800,000 a year of a small wheel that rolls forward and locks backward. Two sit under each foot of a toy robot and turn the swing of its legs into steps.

- Axle: a fixed 2 mm steel pin between two walls 9.8 mm apart.
- Tyre: rubber, 6 mm wide, with a 9.4 mm bore before stretching and 14 mm outside.
- Pawl: nylon, 2.6 mm wide, beside one wall. It pivots 10.2 mm from the axle and falls by its own weight until its tip is about 4.9 mm from the axle. As it drops off a tooth, the tip also moves about 2.4° round the axle, toward the pivot. Its bearings have 0.2 mm of play.
- Rolling back before it locks: 3 mm at most, measured at the floor.
- Load: about 1 N of weight, and up to 3.3 N of backward push at the floor when the legs are held.
- It runs dry, among dust and hair.

The roll-back limit sets the number of teeth. With 17 teeth and a tyre that stretches to about 14.4 mm, one tooth would be π × 14.4/17 = 2.7 mm at the floor. The pawl's move toward its pivot as it drops adds 0.3 mm, and the play in its bearings up to 0.2 × 7.2/5.15 = 0.3 mm. The wheel's bore is 0.15 mm wider than the axle. When the pawl catches, the wheel shifts by half of that, which counts both at the axle and at the tooth: 0.075 × (1 + 7.2/5.15) = 0.2 mm. So a wheel with 17 teeth could roll back 3.5 mm, which is 0.5 mm too far. This one has 22: π × 14.4/22 + 0.8 = 2.9 mm. The pawl's tip then stops about 5 mm from the axle, and still catches more than half of a tooth's height.

The ratchet is 3 mm wide, a little more than the pawl. Its teeth rise from 4.7 to 5.6 mm radius, with one radial flank that meets the pawl and one slope that lifts it. A 3.3 N push at the floor becomes 3.3 × 7.2/5.15 = 4.6 N on a tooth, which is little for its width.

Beside it is a drum, 10 mm across and 6.6 mm wide, which stretches the tyre by 0.6 mm. The ratchet's teeth stand above the drum and keep the tyre off the pawl. A chamfer helps the tyre on.

Acetal runs dry on steel and against nylon. The wheel is injection moulded in one piece, 9.6 mm wide, with a 2.15 mm bore. A ring-shaped hollow from the drum's end leaves walls of 1.2 to 1.6 mm, so the drum stays round as it cools.

CAD program (CadQuery, mm):

```python
"""Wheel."""

import math
import cadquery as cq

PIN_D = 2
DRUM_D = 10
WHEEL_W = 9.6
RATCHET = (22, 5.6, 4.7, 3)
PAWL_TIP = 100


def polar(radius, degrees):
    return radius * math.cos(math.radians(degrees)), radius * math.sin(math.radians(degrees))


def make_wheel():
    """A drum for the tyre beside a ratchet, whose steep flanks meet the pawl when it tries to roll back."""
    count, tip, root, width = RATCHET
    teeth = []
    for k in range(count):
        angle = PAWL_TIP + 360 * k / count
        teeth += [polar(root, angle + 3), polar(tip, angle + 3), polar(tip, angle + 6)]
    ratchet = cq.Workplane("XY", origin=(0, 0, -WHEEL_W / 2)).polyline(teeth).close().extrude(width)
    drum = (
        cq.Workplane("XY", origin=(0, 0, width - WHEEL_W / 2))
        .circle(DRUM_D / 2)
        .extrude(WHEEL_W - width)
        .faces(">Z")
        .edges()
        .chamfer(0.3)
    )
    groove = (
        cq.Workplane("XZ", origin=(0, 0, WHEEL_W / 2))
        .polyline([(2.3, 1), (2.45, -6.5), (3.45, -6.5), (3.6, 1)])
        .close()
        .revolve(360, (0, 0), (0, 1))
    )
    return ratchet.union(drum).faces(">Z").workplane().hole(PIN_D + 0.15).cut(groove)


result = make_wheel()
```
